A coffee-serving arm shows its state by a glowing ring round its tool end. The ring lies on a Ø73.8 seat, between two flat Ø80 metal faces that eight M3 screws pull together to a fixed gap of 3 mm. Eight lamps shine outward from inside, through windows 8 mm wide at 45° steps, and guests should see an even band rather than eight spots. Splashed coffee and cleaning water must stay out along both faces. The ring may stand up to 1 mm proud of the Ø80 surface. It carries no load but the clamping. The yearly number is 600.

One soft part can both spread the light and seal the gap, which saves two O-rings and their grooves. It is compression moulded in diffusing silicone, as a plain rectangular ring that leaves the mould without draft.

The ring is 3.6 mm wide when free. The metal faces stop at 3 mm, so it is squeezed by 17 % whatever the screws' torque. Its bore is 74 mm, which slips over the Ø73.8 seat with 0.1 mm a side. The outside is 79.8 mm.

Silicone keeps its volume: a section of 2.9 × 3.6 mm squeezed to 3 mm wide grows to about 3.5 mm radially. It then stands up to some 0.4 mm proud of the metal, within the 1 mm allowed, and less over the windows, where it can grow inward too.

With windows 8 mm wide, the ring misses the even band: between two of them the seat is solid for 21 mm, six times the 3.5 mm of silicone that the light crosses, and guests will see eight spots. So each window must be widened to 22 mm, measured along the seat, before the ring is made; the tool head's designer is asked for this. That leaves a post 7 mm wide, with parallel sides, round each M3 screw. The tool board's designer is asked for two lamps to a window: sixteen at 22.5° steps, each 11.25° from the middle of the nearest post. No point of the seat is then more than 3.5 mm from a window. Both flat faces stay whole, so the ring seals as before and keeps its size. How evenly the silicone hides the posts is to be tested with the real lamps.

CAD program (CadQuery, mm):

```python
"""Light ring."""

import cadquery as cq

SMALL_R = 40
LIGHT_WALL = 3
LIGHT_FREE_W = 3.6  # the soft light ring is its own seal

result = (
    cq.Workplane("XY")
    .circle(SMALL_R - 0.1)
    .circle(SMALL_R - LIGHT_WALL)
    .extrude(LIGHT_FREE_W)
)
```
